Please design the carrying handle at the tail of a 7 kg robot mower. One hand lifts the machine by it; allow 140 N upward at the middle. It lives in sun and rain.

Datum: x runs back from the deck's rear edge on the centre line, z up from the tops of two hollow posts on the shell. The posts are 12.6 mm across at the roof and 12.2 mm at the top, and stand at x 1, y ±52, with 3.8 mm holes in 3 mm tops, reachable from below. The deck's edge is an arc of 155 mm radius, bulging backward, and its top is at z 16.5. The shell's roof falls from z −5.5 at x −23 to −12.5 at x 6 and −27 at x 24, and sweeps forward toward the sides. Behind and below the middle is a hand opening 84 mm wide with its sill at z −44. Stay within the shell's tail, 49 mm behind the deck. We need 30,000 a year.

The hand comes in from behind and hooks under the rear wall, so that wall is the beam. It runs from z −23 to the top at z 15, but over the hand opening its foot rises to z −13. At z −23 the foot would leave only 21 mm above the sill, where a large hand wants 30 mm; raised, it leaves 31 mm.

Between the posts the load gives 140 × 104 / 4 = 3,640 N mm. The wall is 2.8 mm thick; counted over the opening as 2.5 mm thick and 25 mm deep, it has a section modulus of 260 mm³, so it sees about 14 MPa. ASA carries that and stands sunlight; at this volume it is injection moulded.

The wall alone would hang the load on a square edge 2.8 mm wide, where 7 kg wants about 13 mm. So the raised foot turns outward in a lip 10 mm wide, 2.5 mm thick and 76 mm long, with rounded edges; wall and lip together give the fingers 13 mm. The lip has a section modulus of 79 mm³ at its root, so even with the whole load on its outer edge it sees 140 × 10 / 79, about 18 MPa, which ASA also carries.

The piece is a hollow crescent, open below, with 7° of draft at the back and sides and a 7 mm radius along the top for the palm. Its foot follows the shell's roof with a 0.3 mm gap, and its front the deck's arc, where 0.6° of draft on each of the two opens the gap to about 1 mm at the top. Two bosses stand on the posts and take 3.5 mm tapping screws from below, so no screw shows. The grip is some 25 mm behind them, so they also resist tipping; that needs a pull test.

The model, in CadQuery:

```python
"""Handle. The origin is on the ground under the mower's drive axle; the brief's datum lies at x 263, z 191."""

import math
import cadquery as cq

SEAM = 0.3
NOSE_SWEEP, NOSE_HALF, TAIL_SWEEP = 15.5, 122, 11
CREST = [(-107, 36), (-111.2, 57), (-112, 80), (-111.3, 110), (-110.3, 135), (-108.8, 158), (-104.5, 175), (-94, 188), (-78, 195.5), (-55, 199.3),
         (-20, 201), (20, 200), (70, 196.5), (130, 191.5), (190, 189), (240, 185.5), (269, 178.5), (287, 164), (294.5, 143), (297.2, 118), (298.4, 92), (299.4, 66)]
DECK_WALL = 2.5
DECK_END_X, DECK_END_R = 263, 155
HANDLE, HANDLE_R = [(225, -83), (284, -80), (284, 80), (225, 83)], 50
HANDLE_FOOT, HANDLE_TOP = 168, 206
PILOT = 2.8
BOSS = 7.2
HANDLE_SEATS = [(264, s * 52, 191) for s in (-1, 1)]
HAND_GAP = [(-42.5, 166), (42.5, 166), (42, 179.2), (-42, 179.2)]  # over the hand opening the rear wall's foot rises
LIP_X, LIP_HALF, LIP_Z, LIP_T = (281.9, 294.8), 38, 178, 2.5  # and turns outward in a lip for the fingers


def tan(degrees):
    return math.tan(math.radians(degrees))


def along(table, x):
    """The value at x between the rows of a table."""
    for (a, u), (b, v) in zip(table, table[1:]):
        if x <= b:
            return u + (v - u) * max(x - a, 0) / (b - a)
    return table[-1][1]


def shifted(points, d, closed=False):
    """A line of points moved by d to its right, mitred at the corners."""
    def normal(a, b):
        length = math.dist(a, b)
        return (b[1] - a[1]) / length, (a[0] - b[0]) / length
    n, out = len(points), []
    for i, p in enumerate(points):
        u = normal(points[i - 1], p) if i or closed else normal(p, points[1])
        v = normal(p, points[(i + 1) % n]) if i < n - 1 or closed else u
        k = d / (1 + u[0] * v[0] + u[1] * v[1])
        out.append((p[0] + (u[0] + v[0]) * k, p[1] + (u[1] + v[1]) * k))
    return out


def peg(at, d, start, end, draft):
    """A round pin of diameter d at start, which narrows toward end by the draft."""
    height = abs(end - start)
    return cq.Workplane(obj=cq.Solid.makeCone(
        d / 2, d / 2 - height * tan(draft), height, cq.Vector(*at, start), cq.Vector(0, 0, end - start)))


def sweep_back(y):
    return NOSE_SWEEP * (abs(y) / NOSE_HALF) ** 2.5


def crest_body(inset=0.0):
    """The nose, roof and tail as one surface."""
    # every section is paced like CREST so that the loft stays fair
    run = [0]
    for a, b in zip(CREST, CREST[1:]):
        run.append(run[-1] + math.dist(a, b))

    def section(y):
        points = [(x + sweep_back(y) * along([(-100, 1), (-20, 0)], x) - TAIL_SWEEP * (y / 66) ** 2 * along([(190, 0), (290, 1)], x), z) for x, z in CREST]
        edge = cq.Edge.makeSpline([cq.Vector(x, y, z) for x, z in shifted(points, inset)], parameters=run)
        start, end = edge.startPoint(), edge.endPoint()
        path = [end, cq.Vector(end.x, y, 10), cq.Vector(start.x, y, 10), start]
        return cq.Wire.assembleEdges([edge, *(cq.Edge.makeLine(a, b) for a, b in zip(path, path[1:]))])

    return cq.Workplane(obj=cq.Solid.makeLoft([section(y) for y in range(-132, 133, 33)]))


def deck_end(grow=0.0, draft=0.6):
    """All in front of the curved seam between deck and handle."""
    return peg((DECK_END_X - DECK_END_R, 0), 2 * (DECK_END_R + grow + 45 * tan(draft)), 130, 240, draft)


def handle_outline(grow):
    points = shifted(HANDLE, grow, True)
    return cq.Sketch().polygon([*points, points[0]]).vertices(">X").fillet(HANDLE_R + grow)


def handle_body(inset=0.0):
    height = HANDLE_TOP - HANDLE_FOOT
    foot = handle_outline(2 - inset)
    top = handle_outline(2 - inset - height * tan(7))
    return (
        cq.Workplane("XY", origin=(0, 0, HANDLE_FOOT - inset))
        .placeSketch(foot, top.moved(cq.Location(cq.Vector(0, 0, height))))
        .loft(ruled=True)
        .faces(">Z").edges("not <X").fillet(7 - inset)
        .cut(deck_end(SEAM + inset, -0.6))
    )


def finger_lip():
    """The lip that the fingers lift by, with rounded edges; it also closes the wall's foot."""
    x0, x1 = LIP_X
    return (
        cq.Workplane("XY", origin=((x0 + x1) / 2, 0, LIP_Z))
        .box(x1 - x0, 2 * LIP_HALF, LIP_T, centered=(True, True, False))
        .edges("|Z and >X").fillet(6)
        .faces("|Z").edges().fillet(1)
    )


hand_gap = (
    cq.Workplane("YZ", origin=(275, 0, 0))
    .polyline(HAND_GAP).close()
    .extrude(15)
    .edges("|X and >Z").fillet(8)
)

handle = (
    handle_body()
    .cut(handle_body(DECK_WALL))
    .cut(crest_body(-SEAM))
    .cut(hand_gap)
    .union(finger_lip())
)

# screw bosses with a degree of draft
for x, y, z in HANDLE_SEATS:
    root = HANDLE_TOP - 1.5
    handle = handle.union(peg((x, y), BOSS + 2 * (root - z) * tan(1), root, z, 1))

# the cored holes that the screws for plastics cut their thread in
for x, y, z in HANDLE_SEATS:
    handle = handle.cut(peg((x, y), PILOT, z, HANDLE_TOP - DECK_WALL, 0.5))

result = handle
```
